- Function: carries a motor's rotor, drives the first gear of an actuator, and lets a fitter turn the drive by hand with power off.
- Datum: the motor's seat on the gearbox, z = 0; +z into the motor.
- Rotor core: 20 mm bore, from z = 48.5 to 103.5.
- Two ball bearings, 17 x 35 x 10 mm: z = 5.5 to 15.5 and 126 to 136. The rotor bears endways on both.
- Driven wheel: 58 teeth, module 0.8, 20° pressure angle, 30 mm from the shaft's axis, z = -23 to -15, with 0.3 mm of float either way.
- Hand drive: a socket comes up from below through an M16 port. The port's plug reaches z = -39.
- Torque: 0.42 Nm rated, 0.55 Nm in a jam; about 2,480 rpm.
- Greased gearbox, -20 to 60 °C outside.
- 6,000 a year.

The wheel and centre distance leave 2 x 30 / 0.8 - 58 = 17 teeth for the pinion. It is 15.2 mm across, small enough to pass through a 17 mm bearing, so I cut it on the shaft and need no joint. The shaft is turned from 42CrMo4, hobbed, and ground on its seats.

- **Teeth:** 10 mm long, 1 mm past the wheel on each side, which covers its float.
- **Hob run-out:** the shaft is 11.4 mm above the teeth and 9 mm below, both under the 11.6 mm root.
- **Strength:** a jam puts 0.55 / 0.0068 / cos 20° = 86 N on the teeth. At the top of the neck, 22 mm away, that bends it with 86 x 22 / 145 mm³ = 13 MPa.
- **Seats:** 17.01 mm for the bearings, a light press, and 20.04 mm for the rotor, a firmer one. Between lower bearing and rotor the shaft is 22 mm in diameter, which gives each a shoulder; the upper bearing's shoulder is 19.6 mm, so the rotor slides over it.
- **Hand drive:** an 8 mm hexagon, 9 mm long, ends at z = -36, 3 mm short of the plug.

The model, in CadQuery:

```python
"""Motor shaft."""

from math import acos, cos, pi, radians, sin, tan
import cadquery as cq

GASKET_GAP = 0.45
CASE_H = 41 - GASKET_GAP
CASE_BOSS = 4
MOTOR_PAD = 13.5
M1 = 0.8
Z1 = 17
BACKLASH = 0.06
EYE_L = 28.5
EYE_NUT_H = 5.5
CASE_Z = EYE_L + EYE_NUT_H + CASE_BOSS
SHELL_L = 118.5
NECK_H = 12.5
FLANGE_H = 5
BEARING_BORE = 17
BEARING_W = 10
SEAT_Z = 4
WAVE_GAP = 1.5
CORE_L = 55
CORE_Z = 31
ROTOR_BORE = 20
COVER_Z = CASE_Z + CASE_H + GASKET_GAP
MOTOR_Z = COVER_Z + MOTOR_PAD
SHELL_Z = MOTOR_Z + NECK_H + FLANGE_H
STATOR_Z = SHELL_Z + CORE_Z
TOP_Z = SHELL_Z + SHELL_L
SHAFT_D, HOB_NECK, HEX_AF, HEX_Z, TEETH_Z = 22, 11.4, 8, (-36, -27), (-24, -14)
SHOULDERS = SEAT_Z + WAVE_GAP + BEARING_W, TOP_Z - BEARING_W - MOTOR_Z
ROTOR_SEAT = STATOR_Z - MOTOR_Z, STATOR_Z - MOTOR_Z + CORE_L
BEARING_FIT, ROTOR_FIT = BEARING_BORE + 0.01, ROTOR_BORE + 0.04
SHAFT = [(8.4, HEX_Z[0]), (9, HEX_Z[0] + 0.3), (9, TEETH_Z[0]),
         (HOB_NECK, TEETH_Z[0]), (HOB_NECK, SEAT_Z - 1), (16, SEAT_Z - 1), (BEARING_FIT, SEAT_Z), (BEARING_FIT, SHOULDERS[0]),
         (SHAFT_D, SHOULDERS[0]), (SHAFT_D, ROTOR_SEAT[0]), (ROTOR_FIT, ROTOR_SEAT[0]), (ROTOR_FIT, ROTOR_SEAT[1]),
         (19.6, ROTOR_SEAT[1] + 1), (19.6, SHOULDERS[1]), (BEARING_FIT, SHOULDERS[1]),
         (BEARING_FIT, SHOULDERS[1] + BEARING_W - 0.5), (16, SHOULDERS[1] + BEARING_W)]


def level(z):
    return cq.Workplane("XY", origin=(0, 0, z))


def gear_outline(plane, module, teeth):
    """20 degree involute teeth, the first on +x."""
    pitch, angle = module * teeth / 2, radians(20)
    base, root, tip = pitch * cos(angle), pitch - 1.25 * module, pitch + module

    def flank(r, side, tooth):
        roll = acos(min(base / r, 1))
        half = (pi * module / 2 - BACKLASH) / (2 * pitch) + tan(angle) - angle - tan(roll) + roll
        a = 2 * pi * tooth / teeth + side * half
        return r * cos(a), r * sin(a)

    outline = plane.moveTo(*flank(root, -1, 0))
    for k in range(teeth):
        outline = (
            outline
            .lineTo(*flank(base, -1, k))
            .threePointArc(flank(pitch, -1, k), flank(tip, -1, k))
            .lineTo(*flank(tip, 1, k))
            .threePointArc(flank(pitch, 1, k), flank(base, 1, k))
            .lineTo(*flank(root, 1, k))
            .lineTo(*flank(root, -1, k + 1))
        )
    return outline.close()


def turned(outside):
    """A solid turned piece; the outline runs upward."""
    points = [(0, outside[0][1]), *[(d / 2, z) for d, z in outside], (0, outside[-1][1])]
    return cq.Workplane("XZ").polyline(points).close().revolve(360, (0, 0, 0), (0, 1, 0))


pinion = gear_outline(level(TEETH_Z[0]), M1, Z1).extrude(TEETH_Z[1] - TEETH_Z[0])
hex_r = HEX_AF / 2 / cos(pi / 6)
hex_cutter = (
    level(HEX_Z[0])
    .circle(SHAFT_D / 2)
    .polyline([(hex_r * cos(k * pi / 3), hex_r * sin(k * pi / 3)) for k in range(6)])
    .close()
    .extrude(HEX_Z[1] - HEX_Z[0])
)

result = turned(SHAFT).cut(hex_cutter).union(pinion)
```
